- Links a bicycle's front carrier to the hoop that props it, and holds the head lamp.
- Datum: the centre of the carrier's foremost cross bar, a 6 mm steel rod; forward and down in the carrier's own frame.
- Prop: a 6 mm steel rod running across, centred 57 mm forward and 35 mm down. It is joined from below.
- Lamp: about 0.1 kg, standing on a foot 14 mm long and 12 mm wide, centred 72 mm forward. An M5 screw enters it from below.
- Load: the prop pushes up with 140 N when a loaded carrier hits a pothole.
- The beam should not shake visibly.
- Outdoors in all weathers.
- 20,000 a year.

This small bracket lies in the carrier's load path. The prop pushes up 52 mm ahead of the middle of the upright leg's thickness, so the bend carries 140 N × 52 mm = 7.3 N m. In strip 22 mm wide, a 2 mm thickness would see about 500 MPa and fold. I take 4 mm S355, which sees 124 MPa and also gives the lamp a stiff seat.

It is an L. The short leg stands against the front of the cross bar, where it is welded. The long leg runs forward over the prop rod and ends 9 mm past the lamp's screw, so the whole foot is supported. The 5.5 mm screw hole is 15 mm ahead of the rod, which leaves room for the screw head underneath.

A progressive tool punches and folds it, with a mean bend radius of 6 mm. It is powder coated with the carrier.

CAD program (OpenSCAD, mm):

```openscad
/*
Lamp tongue, in the carrier's frame: x forward, z up.

The datum, the centre of the foremost cross bar, lies at x = 140, z = -6.
*/

$fn = 96;

FOLD = 1.5;
ROD_D = 6;
CARRIER_BARS = [30, 85, 140];
TONGUE_T = 4;
TONGUE_W = 22;
TONGUE_Z = -36;
FRONT_LAMP_X = 212;
TONGUE_X = CARRIER_BARS[len(CARRIER_BARS) - 1] + (ROD_D + TONGUE_T) / 2;

half = TONGUE_T / 2;
tip_x = FRONT_LAMP_X + 9;
fold_x = TONGUE_X;
fold_z = TONGUE_Z;
top_z = -1;
fold_r = FOLD * TONGUE_T;  // to the middle of the sheet

// points of an arc about the centre of the fold, from angle a to angle b
function fold_arc(r, a, b) = let (n = $fn / 4) [
    for (i = [0 : n])
        let (t = a + (b - a) * i / n)
        [fold_x + fold_r + r * cos(t), fold_z + fold_r + r * sin(t)]
];

module blank() {
    rotate([90, 0, 0])
        linear_extrude(height = TONGUE_W, center = true)
            polygon(concat(
                // outside of the fold, then inside
                [[fold_x - half, top_z]],
                fold_arc(fold_r + half, 180, 270),
                [[tip_x, fold_z - half], [tip_x, fold_z + half]],
                fold_arc(fold_r - half, 270, 180),
                [[fold_x + half, top_z]]
            ));
}

module tongue_hole() {
    translate([FRONT_LAMP_X, 0, TONGUE_Z])
        cylinder(h = 6, d = 5.5, center = true);
}

difference() {
    blank();
    tongue_hole();
}
```
